- Catches leftover tablets under a feeder in a pharmacy packer; staff see it through a front window and take it out to empty it.
- Datum: the middle of its standing place on the feeder's floor.
- Tablets fall from a 22 mm tube whose mouth is 144 mm up, 16 mm right and 3 mm forward of the datum.
- It leaves to the right, through a wall opening 74 mm wide, centred, from 17.5 to 113 mm above the floor.
- Free space: 40 mm forward, 45 mm back (96 mm below a height of 108 mm), 37 mm right, 89 mm left.
- Holds at least 250 ml, about 0.2 kg of tablets.
- Emptied several times a day; must wipe clean.
- Quantity: 450 a year.

The way out limits the size. The cup has to be lifted over a 17.5 mm sill and still pass under the opening's top edge, so it can be at most about 95 mm high. At 88 mm it passes when lifted 20 mm. Its 70 mm depth leaves 2 mm on each side of the opening.

With a 64 mm width, 2 mm walls and a 2 mm floor it holds about 300 ml. The tube's mouth lies wholly inside the rim while the cup stands on its place, but on the right by only 3 mm. By itself the cup doesn't stay there: it has 57 mm free on its left and more than 60 mm behind, and if it is pushed in too far or slides more than 19 mm back, tablets fall beside it. So the designer of the feeder's floor is asked for an L-shaped stop along the cup's left and back. It is to be 40 mm high, as the cup comes in lifted over the sill and would pass over a low strip. With its faces 31 mm left of the datum and 36 mm behind it, the standing cup can stray less than 1 mm to the left and 3 mm back, so the tube's mouth stays at least 2 mm inside the rim. The floor's model still lacks this stop, and the floor must not be made without it.

It is moulded in PP, which is tough when dropped and wipes clean. The sides taper by 2° so that so deep a shape leaves the mould easily. The upright corners have a 6 mm radius inside, which makes them easy to wipe. Tablet dust would lodge in a sharp edge where the floor meets the walls, so this edge has a radius of 4 mm inside, which costs less than 1 ml. Outside it has 6 mm, which keeps the wall 2 mm thick round the bend.

CAD program (CadQuery, mm):

```python
"""Return cup."""

import cadquery as cq

CUP = (64, 70, 88)
WALL = 2
DRAFT = 2

# drawn at the rim, looking down, so that both tapers narrow towards the floor
rim = cq.Plane(origin=(0, 0, CUP[2]), xDir=(1, 0, 0), normal=(0, 0, -1))

cavity = (
    cq.Workplane(rim)
    .rect(CUP[0] - 2 * WALL, CUP[1] - 2 * WALL)
    .extrude(CUP[2] - WALL, taper=DRAFT)
    .edges("not #Z")
    .fillet(6)
)

cup = (
    cq.Workplane(rim)
    .rect(CUP[0], CUP[1])
    .extrude(CUP[2], taper=DRAFT)
    .edges("not #Z")
    .fillet(8)
    .cut(cavity)
)
cup = cup.faces(">Z[1]").edges().fillet(4)  # round the floor inside, where tablet dust would lodge
cup = cup.faces("<Z").edges().fillet(6)  # and outside, so that the wall stays 2 thick

result = cup
```
